We need 5,000 a year of the rear tie between a racing drone's guard and base, which must also restrain the battery leads. Measure from the base's top face, midway between the guard plates.

- Guard plates: inner faces 19 mm apart, each 2 mm thick, with a 3.2 mm hole 3 mm up. M3 screws 6 mm long come through them.
- Base: 3 mm thick, with a countersunk 2.2 mm hole at the datum for an M2 screw 8 mm long from below.
- Leads: two silicone-covered, 2.6 mm across, running fore and aft 2.9 mm either side of centre and 5 mm up. They are already soldered at one end and carry a plug at the other, so they go in from above. Unplugging must not pull on the solder, and a chafed lead must not short.

A circuit board hangs 6.8 mm above the base. A snag puts up to 22.5 N on each guard screw.

A chafed battery lead on metal would short, so the block is nylon, PA6. At 5,000 a year a small mould is reasonable, and it forms the lead grips at no extra work.

The block is 6 x 6 x 19 mm. Two channels of 2.4 mm squeeze the 2.6 mm leads. Each opens upward through a 2 mm slot, so a lead presses in and stays. The channel mouths flare by 0.4 mm to spare the insulation. How much pull they hold is still to be tested.

The screws form their own threads. The side pilots are 2.5 mm wide and 4.6 mm deep, and end 0.8 mm outside the channels. With 4 mm of M3 screw engaged, 22.5 N bears at 22.5/(3 x 4) = 1.9 MPa. The centre pilot is 1.7 mm and passes between the channels.

A pocket under each channel keeps the walls around it to 1.05 to 1.5 mm, and 0.85 mm under the flared mouth, so they cool more evenly. The mould parts across the channels, and three slides form the ends and pilots.

The part in build123d (millimetres):

```python
"""Tail block. Nylon, so that no metal lies against the battery leads; they are pressed into its channels from above.

The origin is the block's centre, 3 mm above the base's top face; x runs aft and z up.
PLATE_Z, DECK, BLOCK_Z and LEAD_Z are heights over the ground, which lies 5 mm below that face.
"""

from build123d import *

CAP_HEAD_H = 2
PLATE_T = 3
PLATE_Z = CAP_HEAD_H  # the craft stands on the heads of its motor screws
DECK = PLATE_Z + PLATE_T
CAGE_W = 19
BLOCK = 6
BLOCK_R = 0.6
BLOCK_Z = DECK + BLOCK / 2
LEAD_Y = 2.9
LEAD_Z = 10
GRIP_D, GRIP_SLOT, GRIP_FLARE = 2.4, 2, 0.4  # the tail block's channels squeeze the leads and take the plug's pull
M2_PILOT, M3_PILOT, PILOT_L = 1.7, 2.5, 4.6  # for the thread-forming screws in the tail block
CORING, CORING_L, CORING_UP = (1.8, 1.5), 4.5, -1.2  # a pocket under each channel evens the moulding's walls
UP = (Align.CENTER, Align.CENTER, Align.MIN)


def turned(profile):
    """The solid that a profile of (radius, z) sweeps round z."""
    with BuildPart(mode=Mode.PRIVATE) as solid:
        with BuildSketch(Plane.XZ):
            Polygon(*profile, align=None)
        revolve(axis=Axis.Z)
    return solid.part


def tail_coring():
    with BuildPart(mode=Mode.PRIVATE) as pockets:
        with BuildSketch(Plane.YZ.offset(-BLOCK / 2)):
            with Locations(*[(side * LEAD_Y, CORING_UP) for side in (-1, 1)]):
                RectangleRounded(*CORING, 0.5)
        extrude(amount=CORING_L, taper=1)
    return pockets.part


r, end, up = GRIP_D / 2, BLOCK / 2, LEAD_Z - BLOCK_Z
channel = turned([(0, -end), (r + GRIP_FLARE, -end), (r, -end + 2 * GRIP_FLARE), (r, end - 2 * GRIP_FLARE), (r + GRIP_FLARE, end), (0, end)])
with BuildPart() as block:
    with BuildSketch(Plane.XZ):
        RectangleRounded(BLOCK, BLOCK, BLOCK_R)
    extrude(amount=CAGE_W / 2, both=True)
    with Locations(*[Location((0, side * CAGE_W / 2, 0), (-side * 90, 0, 0)) for side in (-1, 1)]):
        Hole(M3_PILOT / 2, PILOT_L)
    Hole(M2_PILOT / 2)
    with Locations(*[(0, side * LEAD_Y, up) for side in (-1, 1)]):
        add(channel, rotation=(0, 90, 0), mode=Mode.SUBTRACT)
        Box(BLOCK, GRIP_SLOT, BLOCK, align=UP, mode=Mode.SUBTRACT)
    add(tail_coring(), mode=Mode.SUBTRACT)

result = block.part
```
